We need an end piece for the port wing of a 3 m survey drone, 40 a year. It closes the open end of a hollow-ended panel, 920 mm out from the panel's root, where the section is flat-bottomed, 98 mm in chord and about 13 mm thick, with 0.8 mm skins above and below. The foam inside stops 10 mm short of that end. The end piece is laid into the bottom skin before the foam and the top skin go on. The panel's trailing edge sweeps forward at 6.5°. The tip flies at up to 30 m/s and is the first thing to touch a van door or the ground when someone puts the wing down.

Two jobs meet here: ending the wing smoothly and taking knocks. I make the piece solid in sintered PA12, which is tough, needs no tool and weighs only about 30 g at this size. A hollow one would save little and would need a hole to let the powder out.

Outside, the section shrinks over 32 mm from 98 mm chord to 88, 68 and finally 40 mm. The trailing edge is drawn in by 19 mm at the end and the leading edge comes back by about 35 mm, so the corner is rounded in plan and has no point to catch.

Inside, a 10 mm plug follows the panel's section, 0.15 mm clear of the skins for glue. It fills the space that the foam leaves and backs both skins right at their ends, where they would otherwise peel. Like the panel, it grows toward the root, by 2.5 mm of chord over its 10 mm, so it can't be pushed into a closed panel: it must be bedded in the bottom skin first, and the top skin closed over it.

CAD program (FreeCAD, mm):

```python
"""Port wing tip."""

import math
import FreeCAD as App
import Part
from FreeCAD import Vector

BOND = 0.15  # glue line
CHORD = 240
TRAILING_Y = 168
INCIDENCE, CROWN, FLAT_FROM = 2, 0.235, 0.22  # the chord's slope, the fullness of the top, where the flat begins
SKIN = 0.8
CORE_SHORT = 8
SPIGOT = 10
TRAILING_SWEEP = 6.5
PLANFORM = ((0, CHORD), (300, 205), (600, 163), (780, 132), (920, 98))  # chord along the outer panel
TIP = ((920, 98, 0), (935, 88, 3), (946, 68, 9), (952, 40, 19))  # station, chord, trailing edge drawn in
PANEL_END = PLANFORM[-1][0]
X = Vector(1, 0, 0)


def sin(angle):
    return math.sin(math.radians(angle))


def cos(angle):
    return math.cos(math.radians(angle))


def tan(angle):
    return math.tan(math.radians(angle))


def blend(rows, at):
    """The row at a station, on smooth curves through the rows that never overshoot them."""
    k = min(max(sum(r[0] <= at for r in rows) - 1, 0), len(rows) - 2)
    rates = [[(v - u) / (b[0] - a[0]) for u, v in zip(a, b)] for a, b in zip(rows, rows[1:])]
    slopes = [rates[0], *([2 * p * q / (p + q) if p * q > 0 else 0 for p, q in zip(a, b)] for a, b in zip(rates, rates[1:])), rates[-1]]
    h = rows[k + 1][0] - rows[k][0]
    t = (at - rows[k][0]) / h
    return [(1 + 2 * t) * (1 - t) ** 2 * a + t * (1 - t) ** 2 * h * p + t * t * (3 - 2 * t) * b + t * t * (t - 1) * h * q
            for a, b, p, q in zip(rows[k], rows[k + 1], slopes[k], slopes[k + 1])]


def wing_edges(x, chord, trailing, side, inset, short=0):
    """The upper (1) or lower (-1) line of the wing's section from nose to tail, inset from the outside, ending short of the trailing edge."""
    core = chord - 2 * SKIN
    depth = min(core, CHORD + (core - CHORD) / 2)  # beyond CHORD, a section would grow less in depth than in length; the tip's are all shorter

    def inside(u):
        rise = tan(INCIDENCE) * (1 - u)
        bulge = CROWN * math.sqrt(u) * (1 - u) * (1 + u / 10) if side > 0 else -rise * math.sqrt(1 - max(1 - u / FLAT_FROM, 0) ** 3)
        return Vector(x, trailing - SKIN - (1 - u) * core, SKIN + (rise + bulge) * depth)

    def point(u):
        out = X.cross(inside(u + 1e-6) - inside(u)).normalize() * side if u else Vector(0, -cos(INCIDENCE), sin(INCIDENCE))
        return inside(u) + out * (SKIN - inset)

    end = 1 - short / core
    last, count = (end, 14) if side > 0 else (FLAT_FROM, 10)
    curve = Part.BSplineCurve()
    curve.interpolate(Points=[point(last * (k / count) ** 2) for k in range(count + 1)], Parameters=[float(k) for k in range(count + 1)])
    edge = curve.toShape()
    return [edge] if side > 0 else [edge, Part.LineSegment(point(last), point(end)).toShape()]


def wing_section(x, chord=CHORD, trailing=TRAILING_Y, inset=0, short=0):
    upper, lower = (wing_edges(x, chord, trailing, side, inset, short) for side in (1, -1))
    tail = Part.LineSegment(upper[-1].Vertexes[-1].Point, lower[-1].Vertexes[-1].Point).toShape()
    return Part.Wire([*upper, tail, *reversed(lower)])


def wing_core(x, chord=CHORD, trailing=TRAILING_Y):
    """The section of what is bonded between the skins of an outer panel."""
    return wing_section(x, chord, trailing, SKIN + BOND, CORE_SHORT)


def panel(s):
    """Station, chord and trailing edge on the outer panel."""
    return s, blend(PLANFORM, s)[1], TRAILING_Y - s * tan(TRAILING_SWEEP)


def make_port_wing_tip():
    tip = Part.makeLoft([wing_section(s, chord, panel(s)[2] - back) for s, chord, back in TIP], True, False, False, 8)
    spigot = Part.makeLoft([wing_core(*panel(s)) for s in (PANEL_END - SPIGOT, PANEL_END + 1)], True, False, False, 8)
    return tip.fuse(spigot)


result = make_port_wing_tip()
Part.show(result)
```
